Three upright corner members frame the control bay of a machine, 60 a year in all. Each stands on a welded frame and ends 1,888 mm higher, level with the roof. Rails 40 mm square meet it on one side or on two neighbouring ones, with centre lines 20, 1,178 and 1,868 mm above its foot; on one of the three a further rail at 704 mm carries half of a 45 kg cabinet, about 220 N. Every rail ends in an M8 button-head screw, 14 mm across the head, which must be gripped by the post and tightened with a 5 mm key after the rail is in place. Windows 6 mm thick slide down between the posts from above. On one of the three, the face opposite the rails is covered from 488 mm above its foot by another 40 mm post, which has 7 mm holes in line at 1,178 and 1,868 mm.

Windows that slide in and screw heads that slide along both ask for a slot on every side, so I saw the post from 40 x 40 slotted profile. The slot's mouth is 8.2 mm and it widens to 20 mm inside. The 14 mm heads run in it, and the same slots hold the windows.

Once a rail is in place, its screw can be reached only through the post. I drill 7 mm key holes right across at the three common heights, in both directions, so the 5 mm key passes through to the head. Where another post covers the far face, the key goes through both and must reach about 75 mm, so that corner needs a long one.

Only one post needs the hole at 704 mm, but I drill it in all three. Then one jig and one stock item serve every corner. The ends need no threads, because nothing is screwed into them. The post is anodised after drilling.

CAD program (CadQuery, mm):

```python
"""Annex post."""

import cadquery as cq

HEIGHT = 2050
TUBE = 70
FOOT_Z, FOOT_PLATE = 80, 12
LOW_Z = FOOT_Z + FOOT_PLATE  # underside of the lower rails
LOW_TOP = LOW_Z + TUBE
PROFILE, SLOT, LIP, SLOT_WIDE, SLOT_DEEP, CORE = 40, 8.2, 4.4, 20, 12.2, 6.8
KEY_HOLE = 7  # hole for the key that tightens a connector
MID = PROFILE / 2
TOP_Z = HEIGHT - MID  # centre lines of the rails
CABINET_RAIL_Z = 866
ANNEX_RAIL_Z = 1340


def profile_outline():
    """The outline of a square profile, 40 wide."""
    slot = [(-SLOT / 2, 0), (-SLOT / 2, LIP), (-SLOT_WIDE / 2, LIP), (-SLOT_WIDE / 2, LIP + 3), (-5.6, SLOT_DEEP)]
    slot += [(-x, depth) for x, depth in slot[::-1]]
    side = [(1.5 - MID, MID), *((x, MID - depth) for x, depth in slot), (MID - 1.5, MID)]
    return [(x * c + y * s, y * c - x * s) for c, s in ((1, 0), (0, 1), (-1, 0), (0, -1)) for x, y in side]


def profile(length, keys_x, keys_y):
    """keys_x, keys_y: heights of the key holes across it."""
    bar = (
        cq.Workplane("XY")
        .polyline(profile_outline()).close()
        .rarray(30, 30, 2, 2).rect(5.6, 5.6)
        .moveTo(0, 0).circle(CORE / 2)
        .extrude(length)
    )
    for heights, plane in ((keys_x, "YZ"), (keys_y, "XZ")):
        keys = (
            cq.Workplane(plane)
            .pushPoints([(0, z) for z in heights])
            .circle(KEY_HOLE / 2)
            .extrude(MID, both=True)
        )
        bar = bar.cut(keys)
    return bar


def post(foot, rails_x, rails_y):
    """A post from foot to the roof, with key holes at the heights of the rails that meet it along x and along y."""
    return profile(HEIGHT - foot, [z - foot for z in rails_x], [z - foot for z in rails_y])


rails = (LOW_TOP + MID, ANNEX_RAIL_Z, TOP_Z)

result = post(LOW_TOP, rails, (*rails, CABINET_RAIL_Z))
```
